In a mobile robot, the battery slides in from the rear along a flat steel plate. One piece must confine it at the top and sides, and carry a circuit board above it.

Origin: on the plate, on the robot's centreline; y points to the rear.

- Battery: 150 wide, 75 high, 4.6 kg, from y = -88 to 142. Foam pads 6 mm thick, squeezed to 5.3, lie at its top and both sides.
- Tapped M4 holes in the plate: x = ±91, y = ±50.
- Board: 140 x 160 mm, on four 10 mm standoffs at x = ±65, y = -21 and 129. The front two need 5.4 mm holes, the rear two 4.2. A technician reaches the rear pair from behind.
- Cable guards stand at x = ±103, between y = -50 and -16.
- Side load on an 8 degree ramp: 6.3 N.
- Needed: 2,000 a year.

I bend one strip of 2 mm galvanised steel to a hat: two feet, two legs and a top. It needs no welding, and the load of a few newtons leaves the sheet ample strength.

The battery and two squeezed pads set the inside width, 150 + 2 x 5.3 = 160.6 mm. One pad sets the height under the top, 75 + 5.3 = 80.3 mm. The feet are 20 mm wide. They take the screws at ±91 and end at 102.3, just inside the cable guards.

The legs are 186 mm long. The board's rear standoffs lie beyond them, so the top alone runs on by 45 mm as a flat shelf, 144 mm wide, which stays clear of the bends. All bends have an inner radius of 2 mm, equal to the sheet. The standoff holes are drilled in the flat top after bending.

The part in CadQuery (millimetres):

```python
"""Battery bridge. The battery slides under it from the rear; its top runs on as a shelf for the power board."""

import cadquery as cq

PLATE, SHEET = 4, 2
BASE_Z = 85
BASE_TOP = BASE_Z + PLATE
CLEAR = {3: 3.4, 4: 4.5, 6: 6.6}  # ISO 273 medium clearance holes
CLINCH = {3: 4.2, 4: 5.4, 6: 8.7}  # drilled holes for self-clinching standoffs (M3) and nuts
BATTERY = (150, 230, 75)
PAD_GAP = 5.3
BRIDGE_Y, BRIDGE_L, BRIDGE_FOOT, BRIDGE_SHELF = 33, 186, 20, (144, 45)
BRIDGE_TOP = BASE_TOP + BATTERY[2] + PAD_GAP + SHEET
STANDOFF = 10
BOARD_MARGIN = 5
POWER_BOARD = (140, 160)
POWER_AT = (0, 87, BRIDGE_TOP - SHEET + STANDOFF)


def corners(x, y, about=(0, 0)):
    return [(about[0] + i * x, about[1] + j * y) for j in (-1, 1) for i in (1, -1)]


def board_holes(size, about=(0, 0)):
    return corners(size[0] / 2 - BOARD_MARGIN, size[1] / 2 - BOARD_MARGIN, about)


BRIDGE_SCREWS = corners(BATTERY[0] / 2 + 16, 50, (0, BRIDGE_Y))

BRIDGE_W, BRIDGE_H = BATTERY[0] + 2 * (PAD_GAP + SHEET), BRIDGE_TOP - BASE_TOP
SHELF_AT, SHELF_HOLES = (0, (BRIDGE_L + BRIDGE_SHELF[1]) / 2), board_holes(POWER_BOARD, (0, POWER_AT[1] - BRIDGE_Y))

half, t = BRIDGE_W / 2, SHEET

# Half of the bent sheet, then its mirror image
bridge = (
    cq.Workplane("XZ")
    .moveTo(0, BRIDGE_H)
    .lineTo(half - 2 * t, BRIDGE_H)
    .tangentArcPoint((half, BRIDGE_H - 2 * t), relative=False)
    .lineTo(half, 2 * t)
    .tangentArcPoint((half + t, t), relative=False)
    .lineTo(half + BRIDGE_FOOT, t)
    .lineTo(half + BRIDGE_FOOT, 0)
    .lineTo(half + t, 0)
    .tangentArcPoint((half - t, 2 * t), relative=False)
    .lineTo(half - t, BRIDGE_H - 2 * t)
    .tangentArcPoint((half - 2 * t, BRIDGE_H - t), relative=False)
    .lineTo(0, BRIDGE_H - t)
    .close()
    .extrude(BRIDGE_L / 2, both=True)
    .mirror("YZ", union=True)
)

shelf = (
    cq.Workplane("XY")
    .box(*BRIDGE_SHELF, t, centered=(True, True, False))
    .translate((*SHELF_AT, BRIDGE_H - t))
)

result = (
    bridge.union(shelf)
    .copyWorkplane(cq.Workplane("XY", origin=(0, 0, BRIDGE_H)))
    .pushPoints([(x, y - BRIDGE_Y) for x, y in BRIDGE_SCREWS])
    .hole(CLEAR[4])
    .pushPoints(SHELF_HOLES[:2])
    .hole(CLINCH[4])
    .pushPoints(SHELF_HOLES[2:])
    .hole(CLINCH[3])
)
```
